Please design the first reduction wheel of a servo. It turns with a steel pinion that you don't design: 12 teeth, module 0.5, shifted out by 0.35 modules. Over its lowest 1.95 mm those teeth are cut down to 6.0 mm across, and that length is yours to hold. The pinion's lower end is z = 0.

The motor's pinion, 11 teeth, module 0.4, 20 degrees, shifted out by 0.35 modules, runs 14.2 mm away with its teeth from z = -1.05 to 2.45. It gives 28 mN m at stall and turns at up to 13,200 rpm. The housing comes up to z = -0.15 under your rim, and another wheel turns above z = 2.55. There is grease inside. Volume is 10,000 a year.

With 71 teeth in the centre distance and 11 on the motor, this wheel has 60. They are shifted in by 0.35 modules, so the 14.2 mm centre holds, and the tips measure 24.5 mm.

The tooth load is 28 / 2.2 = 12.7 N. On a 1.8 mm face that is about 53 MPa at the root, which free-cutting brass carries, so no hardening is needed. The blank is turned, broached and hobbed.

The wheel lies from z = 0.15 to 1.95, with 0.3 mm below it and 0.6 mm above.

Torque passes through a toothed hole that matches the pinion's cut-down teeth and grips them by 0.05 mm on the diameter. A plain round press fit would rely on friction alone. A countersink on the upper face leads the pinion in, and the full teeth above stop it at the right height.

The model, in FreeCAD:

```python
"""First wheel. Its lower face is at z = 0 here, which is z = 0.15 in the brief."""

import math
import FreeCAD as App
import Part
from FreeCAD import Vector

MESHES = {"motor": (0.4, 11, 60, 0.04), "first": (0.5, 12, 48, 0.04), "second": (0.6, 12, 38, 0.03), "third": (0.8, 11, 31, 0.035)}
PRESSURE_ANGLE, SHIFT = 20, 0.35  # pinions are shifted out, wheels in
TOPPING = 0.1  # modules taken off the hardened pinions' tips, which leaves them 0.45 modules wide
STUB_GRIP = 0.05
EDGE = 0.3
FIRST_FACE = 1.8


def polar(radius, angle):
    return Vector(radius * math.cos(angle), radius * math.sin(angle), 0)


def tan(degrees):
    return math.tan(math.radians(degrees))


class Teeth:
    """Involute teeth of a mesh's pinion or wheel; the first tooth points along +x."""

    def __init__(self, mesh, wheel=False):
        self.module, small, large, self.backlash = MESHES[mesh]
        self.count, self.shift = (large, -SHIFT) if wheel else (small, SHIFT)
        self.pitch = self.module * self.count / 2
        self.base = self.pitch * math.cos(math.radians(PRESSURE_ANGLE))
        self.tip = self.pitch + self.module * (1 + self.shift - (0 if wheel or mesh == "motor" else TOPPING))
        self.root = self.pitch + self.module * (self.shift - 1.25)
        self.edge = min(self.module / 2, EDGE)  # chamfer on the ends of the teeth

    def half(self, radius):
        """Half the angle of a tooth at that radius."""
        involute = lambda a: math.tan(a) - a
        thickness = self.module * (math.pi / 2 + 2 * self.shift * tan(PRESSURE_ANGLE)) - self.backlash
        return thickness / (2 * self.pitch) + involute(math.radians(PRESSURE_ANGLE)) - involute(math.acos(min(self.base / radius, 1)))

    def face(self):
        step, foot = 2 * math.pi / self.count, self.root + self.module / 4
        start = max(foot, self.base)
        middle = (start + self.tip) / 2
        edges = []
        for k in range(self.count):
            flank = lambda r, side, k=k: polar(r, k * step + side * self.half(r))
            if start > foot:
                edges.append(Part.LineSegment(flank(foot, -1), flank(start, -1)).toShape())
            edges.append(Part.Arc(flank(start, -1), flank(middle, -1), flank(self.tip, -1)).toShape())
            edges.append(Part.Arc(flank(self.tip, -1), polar(self.tip, k * step), flank(self.tip, 1)).toShape())
            edges.append(Part.Arc(flank(self.tip, 1), flank(middle, 1), flank(start, 1)).toShape())
            if start > foot:
                edges.append(Part.LineSegment(flank(start, 1), flank(foot, 1)).toShape())
            edges.append(Part.Arc(flank(foot, 1), polar(self.root, (k + 0.5) * step), flank(foot, -1, k + 1)).toShape())
        return Part.Face(Part.Wire(edges))

    def end_chamfer(self, height):
        """Cone that bounds the teeth, with their lower ends chamfered."""
        r = self.tip - self.edge
        cone = Part.makeCone(r, r + height, height)
        # the cone's seam lies in a gap between teeth
        cone.rotate(Vector(0, 0, 0), Vector(0, 0, 1), 180 / self.count)
        return cone

    def socket_mouth(self):
        """Diameter of the countersink that leads the pinion into its toothed hole."""
        return 2 * self.pitch + 0.1

    def socket_lead(self, z):
        r = self.socket_mouth() / 2
        return Part.makeCone(r - 1, r, 1, Vector(0, 0, z - 1))

    def socket_bore(self):
        """The bore that the wheel's toothed hole is broached from."""
        return round(2 * self.root + 0.7 * self.module, 1)

    def socket(self):
        """Corners of the toothed hole that grips this pinion's teeth, cut down to the pitch circle."""
        inner, outer, step = self.socket_bore() / 2 - 0.05, self.pitch - STUB_GRIP / 2, 2 * math.pi / self.count
        flank = [(r, self.half(r)) for r in (inner, (self.base + outer) / 2, outer)]
        tooth = [(r, -a) for r, a in flank] + [(outer, 0)] + flank[::-1]
        return [polar(r, k * step + a) for k in range(self.count) for r, a in tooth]


teeth, socket = Teeth("motor", wheel=True), Teeth("first")
part = teeth.face().extrude(Vector(0, 0, FIRST_FACE))
part = part.common(teeth.end_chamfer(FIRST_FACE))

corners = socket.socket()
broach = Part.Face(Part.makePolygon(corners + corners[:1])).extrude(Vector(0, 0, FIRST_FACE))
part = part.cut(broach)
part = part.cut(Part.makeCylinder(socket.socket_bore() / 2, FIRST_FACE))
part = part.cut(socket.socket_lead(FIRST_FACE))

result = part
Part.show(result)
```
